A finishing collar is wanted where the guard posts of a UV lamp tower meet the top plate.

- Post: 31.75 mm across, with a flat end. A hexagon, 13 mm across flats and 15 mm across corners, stands 3.5 mm out of that end.
- The flat top plate lies above. An M8 screw through it enters the hexagon's thread and pulls plate and post together with about 6 kN.
- The clamping force must pass through this part, not through the hexagon.
- The part covers the end of the post, and centres itself on it.
- The plate's edge is 36 mm from the post's axis, and the part must stay under it.
- It is black, and gets strong UV-C and disinfectant.
- 300 a year.

The clamp load needs a solid floor between post and plate. I make it 4 mm thick, so the 3.5 mm hexagon ends 0.5 mm short of the plate. Round its 15.5 mm hole, the floor bears on about 600 mm² of the post's end: 6,000 / 600 = 10 MPa, which is little for aluminium.

A round part of this size is turned from 6061 bar, and black anodising gives the colour without a paint film that could flake.

A skirt reaches 7 mm down the post. Its bore is 32 mm, 0.25 mm over the tube, close enough to centre the cap and loose enough to push on by hand. A 0.5 mm chamfer at the mouth helps it start. The outside is 38 mm across and carries two grooves, 1.5 mm wide and 0.7 mm deep, which leave 2.3 mm of wall.

The model, in FreeCAD:

```python
"""Post cap, drawn upside down: z = 0 lies against the top plate, and the skirt opens toward +z."""

import FreeCAD as App
import Part
from FreeCAD import Vector

POST_D = 31.75
EDGE_BREAK = 0.5
PILOT_HOLE_D = 15.5
CAP_D, CAP_H, CAP_GROOVES, GROOVE_W, GROOVE_DEPTH = 38, 11, (3.5, 7.5), 1.5, 0.7
CAP_FLOOR, CAP_PLAY = 4, 0.25

cap = Part.makeCylinder(CAP_D / 2, CAP_H)
cap = cap.cut(Part.makeCylinder(PILOT_HOLE_D / 2, CAP_H))
cap = cap.cut(Part.makeCylinder((POST_D + CAP_PLAY) / 2, CAP_H - CAP_FLOOR, Vector(0, 0, CAP_FLOOR)))

rim_edges = [e for e in cap.Edges if abs(e.CenterOfMass.z - CAP_H) < 1e-3]
cap = cap.makeChamfer(EDGE_BREAK, rim_edges)

for z in CAP_GROOVES:
    base = Vector(0, 0, z - GROOVE_W / 2)
    ring = Part.makeCylinder(CAP_D / 2 + GROOVE_DEPTH, GROOVE_W, base)
    ring = ring.cut(Part.makeCylinder(CAP_D / 2 - GROOVE_DEPTH, GROOVE_W, base))
    cap = cap.cut(ring)

result = cap
Part.show(result)
```
